Drive wheel of a classroom rover, without its tyre. Datum: the wheel's inner face; outward is positive, in mm.
- Shaft: 5.4 across with two flats 3.7 apart. It ends at +4.3, the flats are 6.8 long, and its end has a pilot for a 2 × 8 thread-forming screw with a 3.8 head.
- Rover's side wall: at −3.2. The heads of two motor screws stand out from it to −0.8, between 19.4 and 25 from the axle.
- Rubber tyre: 8.6 wide and 60 across outside, with a groove 2.1 wide and 1 deep round the middle of its bore, stretched onto a seat 54 across. It must not walk off sideways in turns.
- Load: up to 25 N down and 0.11 N m of drive.
- Nothing may stick out past +8.6.
- Pupils see the outer side, so it should look open and light.
- 40,000 a year, alike for left and right.

The loads are small, so the look and the mould decide most of the shape. Seven spokes fill only the outer half of the width, each split by a slot. A split spoke still has about 16 mm² of section, and 25 N on one of them, 2.2 off its middle, gives some 6 MPa.

The shaft's socket is 6.5 long with 0.12 of play. To get that length I carry the hub 2.2 behind the inner face, which leaves 1 to the rover's wall. A web 2.6 thick closes the socket in front, and the screw's head sits on it, sunk in the hub's face so that it stays within the wheel's width.

The rim is 3.2 thick and 8.6 wide. A bead 1 high runs round its middle and keeps the tyre from walking off. It also carries the mould's parting line, so the tyre hides any flash there. The mould's halves also meet at +4.3 in the gaps between the spokes and in their slots, where flash would show, so those edges must be kept clean. The wheel is moulded of PC-ABS V0 in a straight pull, with 3 degrees of draft on the spokes.

CAD program (CadQuery, mm):

```python
"""Wheel. z outward, from the rim's inner face."""

import math
import cadquery as cq

DRAFT = 1  # degrees, on mouldings where no other is given
CLEAR_2 = 2.3
WHEEL_W = 8.6
RIM_R = 27
RIM_IN = 23.8
RIM_BEAD = 1
HUB_R = 9.2
SPOKES = 7
SPOKE_W = 6.6
SPOKE_SLOT = 2.4
SPOKE_BLEND = 1.2
WHEEL_WEB = 2.6
SHAFT_D, SHAFT_FLATS, SHAFT_PLAY = 5.4, 3.7, 0.12


def on_spoke(k, u, v):
    """The point u along spoke k and v to its left."""
    angle = math.radians(-90 + k * 360 / SPOKES)
    return (u * math.cos(angle) - v * math.sin(angle), u * math.sin(angle) + v * math.cos(angle))


def level(z):
    return cq.Workplane("XY", origin=(0, 0, z))


def pin(d, z0, z1, draft=DRAFT):
    """A boss or core pin of diameter d at z0, narrowing toward z1."""
    length = abs(z1 - z0)
    base, axis = cq.Vector(0, 0, z0), cq.Vector(0, 0, z1 - z0)
    if not draft:
        return cq.Workplane(obj=cq.Solid.makeCylinder(d / 2, length, base, axis))
    tip = d / 2 - length * math.tan(math.radians(draft))
    return cq.Workplane(obj=cq.Solid.makeCone(d / 2, tip, length, base, axis))


mid = WHEEL_W / 2

# Hub and spokes, in one outline
side = SPOKE_W / 2
root = math.sqrt(HUB_R**2 - side**2)
end = RIM_IN - 0.1
crown = SPOKE_BLEND * (1 - math.sqrt(0.5))
star = level(mid).moveTo(*on_spoke(0, root, -side))
for k in range(SPOKES):
    star = (
        star.lineTo(*on_spoke(k, end - SPOKE_BLEND, -side))
        .threePointArc(on_spoke(k, end - crown, -side - crown), on_spoke(k, end, -side - SPOKE_BLEND))
        .lineTo(*on_spoke(k, end, -side - 2))
        .lineTo(*on_spoke(k, RIM_IN + 2, -side - 2))
        .lineTo(*on_spoke(k, RIM_IN + 2, side + 2))
        .lineTo(*on_spoke(k, end, side + 2))
        .lineTo(*on_spoke(k, end, side + SPOKE_BLEND))
        .threePointArc(on_spoke(k, end - crown, side + crown), on_spoke(k, end - SPOKE_BLEND, side))
        .lineTo(*on_spoke(k, root, side))
        .threePointArc(on_spoke(k + 0.5, HUB_R, 0), on_spoke(k + 1, root, -side))
    )
wheel = star.close().extrude(mid, taper=3)
wheel = wheel.cut(
    level(WHEEL_W)
    .polarArray((HUB_R + RIM_IN) / 2, -90, 360, SPOKES)
    .slot2D(RIM_IN - HUB_R - 0.4, SPOKE_SLOT + 0.4)
    .extrude(-mid, taper=3)
)

# Rim, with the bead that keeps the tyre on
rim_corners = [
    (RIM_IN + 0.3, 0),
    (RIM_R - 0.05, 0),
    (RIM_R, mid - 1),
    (RIM_R + RIM_BEAD - 0.1, mid - 0.8),
    (RIM_R + RIM_BEAD, mid),
    (RIM_R + RIM_BEAD - 0.1, mid + 0.8),
    (RIM_R, mid + 1),
    (RIM_R - 0.05, WHEEL_W),
    (RIM_IN + 0.2, WHEEL_W),
    (RIM_IN, mid),
]
rim = (
    cq.Sketch()
    .polygon([*rim_corners, rim_corners[0]])
    .vertices(cq.selectors.BoxSelector((RIM_R - 0.1, -1, -1), (RIM_R - 0.01, WHEEL_W + 1, 1)))
    .fillet(0.4)
)
wheel = wheel.union(cq.Workplane("XZ").placeSketch(rim).revolve(360, (0, 0, 0), (0, 1, 0)))

# Hub, cored from behind, with the socket for the double-flat shaft
socket = (
    cq.Sketch()
    .circle((SHAFT_D + SHAFT_PLAY) / 2)
    .rect(SHAFT_FLATS + SHAFT_PLAY, 2 * SHAFT_D, mode="i")
)
wheel = (
    wheel.cut(pin(2 * HUB_R - 4, mid, mid + 1.8))
    .union(pin(9, mid + 1.8, -2.2))
    .cut(level(mid).placeSketch(socket).extrude(-WHEEL_W))
    .cut(pin(SHAFT_D + 0.8, -2.2, -1.4, 45))
    .cut(pin(CLEAR_2, mid, WHEEL_W, 0))
    .cut(pin(4.2, WHEEL_W, mid + WHEEL_WEB))
)

result = wheel
```
